- Floor plate of a water-driven toy excavator. It carries the turning arm and four hand-pushed syringes, and stands flat on a desk.
- Datum: swing axis at (0, 0), x to the rear, in mm.
- Upright M3 countersunk studs at (0, 0) and (48, −39), clamped from above; heads 5.6 wide, 1.65 high.
- Syringe flanges, 15.6 across x and 2 thick, corners rounded to 3.5, at x = 198.5, y = ±17 and ±51. They reach 2.25 below the top face.
- Wall tabs 12 × 2.5: along x at x = 188.5, y = 0 and ±63; across x at x = 177.5, y = ±34.
- Stop peg's tab 8 × 2.5, square to the radius, at radius 22, bearing 10°.
- A disc of radius 28.5 turns above; the bucket must reach the desk in front.
- Loads: 29 N forward on a syringe, 20 N on the peg.
- Carton 260 × 150. No glue. Some spilled water.
- 5,000 a year.

All but the two countersinks is a flat pattern of slots and holes, and 5,000 a year doesn't pay for a mould, so I cut it by laser from 2.5 mm plywood. That thickness also hides the syringe flanges, which end 0.25 mm above the desk.

The plate is 236 × 134 mm and fits the carton. It ends 34 mm in front of the swing axis, just past the turning disc, so the bucket meets the desk and not the plate. At the rear it runs to x = 202, which leaves 2.5 mm of wood behind the flange slots.

Each slot is 0.1 mm smaller than the full size of its tab or flange both ways and grips without glue. The flanges are gripped by their thickness alone: with their rounded corners they are at most 15.1 mm wide inside the plate, and their slots are 15.5 mm long. The two stud holes are 3.25 mm and are countersunk from below to 6.7 mm with a bit, after the laser, so that the heads sit 0.2 mm inside and the plate stands flat. The corners are rounded, 7 mm in front and 4 mm behind.

CAD program (build123d, mm):

```python
"""Base."""

from typing import NamedTuple
from build123d import *

T = 2.5  # basswood plywood for model kits; each batch is measured, and slots and widths follow it
GRIP = 0.1  # a slot is so much smaller than the tab that is pressed into it; the kerf is set on a trial joint
RUN_D = 3.25
SINK_D = 6.7
SWING = 47.5


class Syringe(NamedTuple):
    bore: float
    outside: float
    depth: float  # middle of the flange to the rim of the floor
    flange_l: float
    flange_w: float
    plunger_l: float  # rim of the piston to the middle of the thumb disc
    thumb_d: float
    tick_ml: float


CONTROL = Syringe(12.45, 13.7, 61, 25.5, 15.6, 82.5, 15.5, 0.2)  # 5 ml, pushed by hand
FLANGE_T = 2
BASE_L, BASE_W, BASE_FRONT = 236, 134, 34  # the swing axis stands BASE_FRONT from the front edge
BASE_FRONT_R, BASE_REAR_R = 7, 4
RACK_PITCH = 34
RACK_FLANGE_X, WALL_X, CROSS_TAB_X = 198.5, 177.5, 188.5
CROSS_PITCH, RACK_TAB = 63, 12
SWING_TRAVEL = 75
STOP_R = 22
STOP_TAB = 8
STOP_BEARING = SWING - SWING_TRAVEL / 2
SWIVEL_AT = (48, -39)  # the second stud
SUNK_AT = ((0, 0), SWIVEL_AT)


def slot(length, width=T, rotation=0):
    """Cuts the slot that grips a tab or flange of that size."""
    Rectangle(length - GRIP, width - GRIP, rotation=rotation, mode=Mode.SUBTRACT)


def rack_slots(flange_t):
    """The slots for the wall tabs that lie along x, and for the syringes' flanges."""
    with Locations((CROSS_TAB_X, 0)), GridLocations(0, CROSS_PITCH, 1, 3):
        slot(RACK_TAB)
    with Locations((RACK_FLANGE_X, 0)), GridLocations(0, RACK_PITCH, 1, 4):
        slot(CONTROL.flange_w, flange_t, rotation=90)


with BuildPart() as base:
    with BuildSketch() as outline:
        with Locations((BASE_L / 2 - BASE_FRONT, 0)):
            Rectangle(BASE_L, BASE_W)
        fillet(outline.vertices().group_by(Axis.X)[0], BASE_FRONT_R)
        fillet(outline.vertices().group_by(Axis.X)[-1], BASE_REAR_R)
        rack_slots(FLANGE_T)
        with Locations((WALL_X, 0)), GridLocations(0, 2 * RACK_PITCH, 1, 2):  # front wall's lower tabs
            slot(RACK_TAB, rotation=90)
        with PolarLocations(STOP_R, 1, STOP_BEARING):
            slot(STOP_TAB, rotation=90)
    extrude(amount=T / 2, both=True)
    with Locations(*[Pos(x, y, -T / 2) * Rot(180, 0, 0) for x, y in SUNK_AT]):
        CounterSinkHole(RUN_D / 2, SINK_D / 2, counter_sink_angle=90)

result = base.part
```
